- Main block of a robot's 1.5 kW laser welding head: holds the focusing optics and carries everything else.
- Datum: centre of the tool flange, z up. The beam runs down at y = −174.
- Hangs under a 12 mm bracket (underside z = −12): four M5 at x = ±14, y = −89 and −70; 6 mm pins at x = 0, same y.
- Mirror block, 44 mm wide, on top at z = 32: four M3 at x = ±17, y = −193 and −111.
- Inside, put in from above: first a 25.4 mm window, then spacer, lens and sleeve, standing on z = −67.
- Below them a drawer with the protective window and its seal, 36 × 10 mm, pulls out forward; top at z = −71.
- Nozzle at z = −92: 25.4 mm spigot, 3 mm long, four M3 on 36.
- Cooling water through M5 fittings on both sides.
- On the right face: a 10 mm side plate, four M5 at y = −136 and −116, z = −22 and 12; the wire guide's clamp, two M4 at y = −193 and −155, z = −85.
- On the front: a monitor, four M3 at x = ±14, z = 14 and −42; the drawer's lock, M5 at x = 0, z = −65.
- Whole head up to 8 kg. Optics must stay aligned and clean.
- 30 a year.

Lens, window and nozzle must share the beam's axis, so one block holds them all. It is milled from 6061-T6, which carries heat to the water, and anodised.

The block is 44 mm wide, like the mirror block. A 25.5 mm bore from the top ends on the shoulder at z = −67, and the optics stack on that. Under it a 4 mm roof with an 18 mm opening parts the lens from the drawer. The slot leaves 4 mm of wall at each side, and its mouth is chamfered so that the drawer's seal isn't cut.

A ledge 28 mm thick reaches back under the bracket. With 8 kg about 95 mm from the screws, it sees 7,500 / 5,750 = 1.3 MPa, so it hardly bends.

Water crosses in a straight 4.2 mm drilling, with 5 mm of metal between it and the lens bore. The front and right faces have threads for a monitor, the drawer's lock, the wire guide and the side plate.

CAD program (CadQuery, mm):

```python
"""Head body."""

import cadquery as cq

BEAM_Y = -174
HEAD_W, HEAD_Y = 44, (-198, -106)
BODY_Z, BODY_STEP_Z, BODY_STEP_Y = (-92, 32), -40, -150
BRACKET_T = 12
SIDE_PLATE_SCREWS = [(y, z) for y in (-136, -116) for z in (-22, 12)]
LEDGE_Y = -62
HEAD_SCREWS, HEAD_PINS = [(x, y) for x in (-14, 14) for y in (-89, -70)], [(0, -89), (0, -70)]
BLOCK_SCREWS = [(x, y) for x in (-17, 17) for y in (-193, -111)]
OPTIC_BORE = 25.5
BEAM_BORE = 22
OPTICS_Z = -67  # the shoulder that carries the upper window and the lens
DRAWER_W = 36
DRAWER_L = 40
DRAWER_Z = (-81, -71)
DRAWER_R = 4.2
DRAWER_LEAD_IN, ROOF_BORE = 1, 18  # the chamfer at the slot's mouth and round the beam's way through its roof
SEAT_LEAD_IN = 0.8
NOZZLE_PCD = 36
MONITOR_SCREWS = [(-14, 14), (14, 14), (14, -42), (-14, -42)]
LOCK_Z = -65
WATER_AT = (-154, 5)
GUIDE_Z = -85
GUIDE_SCREWS = (-193, -155)

HEAD_RIGHT = cq.Plane(origin=(HEAD_W / 2, 0, 0), xDir=(0, 1, 0), normal=(1, 0, 0))
HEAD_LEFT = cq.Plane(origin=(-HEAD_W / 2, 0, 0), xDir=(0, -1, 0), normal=(-1, 0, 0))
HEAD_FRONT = cq.Plane(origin=(0, HEAD_Y[0], 0), xDir=(1, 0, 0), normal=(0, -1, 0))
HEAD_TOP = cq.Plane(origin=(0, 0, BODY_Z[1]), xDir=(1, 0, 0), normal=(0, 0, 1))
LEDGE_TOP = cq.Plane(origin=(0, 0, -BRACKET_T), xDir=(1, 0, 0), normal=(0, 0, 1))
NOZZLE_AT = cq.Plane(origin=(0, BEAM_Y, BODY_Z[0]), xDir=(1, 0, 0), normal=(0, 0, -1))
NOZZLE_SPIGOT = 3
DRAWER_H = DRAWER_Z[1] - DRAWER_Z[0]


def holes(at, spots, d, depth):
    """Cutters for holes into the face at."""
    return cq.Workplane(at).pushPoints(spots).circle(d / 2).extrude(-depth)


def head_body_blank():
    (y0, y1), (z0, z1) = HEAD_Y, BODY_Z
    blank = (
        cq.Workplane(HEAD_RIGHT)
        .polyline([
            (y0, z0), (BODY_STEP_Y, z0), (BODY_STEP_Y, BODY_STEP_Z), (LEDGE_Y, BODY_STEP_Z),
            (LEDGE_Y, -BRACKET_T), (y1, -BRACKET_T), (y1, z1), (y0, z1),
        ])
        .close()
        .extrude(-HEAD_W)
    )
    for y, z, r in [(BODY_STEP_Y, BODY_STEP_Z, 9), (LEDGE_Y, BODY_STEP_Z, 3), (y1, -BRACKET_T, 8.5)]:
        blank = blank.edges("|X").edges(cq.selectors.NearestToPointSelector((0, y, z))).fillet(r)
    return blank


def beam_way():
    """The stepped bore from the top face to the nozzle, with its lead-ins."""
    z0, z1 = BODY_Z
    optic_r, beam_r, roof_r = OPTIC_BORE / 2, BEAM_BORE / 2, ROOF_BORE / 2
    roof_z = DRAWER_Z[1]
    spigot_z = z0 + NOZZLE_SPIGOT + 0.5
    return (
        cq.Workplane("XZ", origin=(0, BEAM_Y, 0))
        .polyline([
            (0, z1),
            (optic_r + SEAT_LEAD_IN, z1),
            (optic_r, z1 - SEAT_LEAD_IN),
            (optic_r, OPTICS_Z),
            (roof_r, OPTICS_Z),
            (roof_r, roof_z + DRAWER_LEAD_IN),
            (roof_r + DRAWER_LEAD_IN, roof_z),
            (beam_r, roof_z),
            (beam_r, spigot_z),
            (optic_r, spigot_z),
            (optic_r, z0 + SEAT_LEAD_IN),
            (optic_r + SEAT_LEAD_IN, z0),
            (0, z0),
        ])
        .close()
        .revolve(360, (0, 0), (0, 1))
    )


def drawer_slot():
    return (
        cq.Workplane("XY")
        .box(DRAWER_W, DRAWER_L, DRAWER_H)
        .edges("|Y")
        .fillet(DRAWER_R)
        .translate((0, HEAD_Y[0] + DRAWER_L / 2, sum(DRAWER_Z) / 2))
    )


def make_head_body():
    slot_mouth = cq.selectors.BoxSelector(
        (-DRAWER_W / 2 - 1, HEAD_Y[0] - 1, DRAWER_Z[0] - 1),
        (DRAWER_W / 2 + 1, HEAD_Y[0] + 1, DRAWER_Z[1] + 1),
    )
    body = head_body_blank().cut(drawer_slot()).edges(slot_mouth).chamfer(DRAWER_LEAD_IN)
    return (
        body.cut(beam_way())
        .cut(cq.Workplane(NOZZLE_AT).polarArray(NOZZLE_PCD / 2, 45, 360, 4).circle(3 / 2).extrude(-9))
        .cut(holes(HEAD_TOP, BLOCK_SCREWS, 3, 10))
        .cut(holes(HEAD_RIGHT, SIDE_PLATE_SCREWS, 5, 15))
        .cut(holes(LEDGE_TOP, HEAD_SCREWS, 5, 12))
        .cut(holes(LEDGE_TOP, HEAD_PINS, 6, 9))
        .cut(holes(HEAD_RIGHT, [(y, GUIDE_Z) for y in GUIDE_SCREWS], 4, 9))
        .cut(holes(HEAD_RIGHT, [WATER_AT], 4.2, HEAD_W))  # cooling water passes from side to side
        .cut(holes(HEAD_RIGHT, [WATER_AT], 5, 8))
        .cut(holes(HEAD_LEFT, [(-WATER_AT[0], WATER_AT[1])], 5, 8))
        .cut(holes(HEAD_FRONT, MONITOR_SCREWS, 3, 9))
        .cut(holes(HEAD_FRONT, [(0, LOCK_Z)], 5, 9))
    )


result = make_head_body()
```
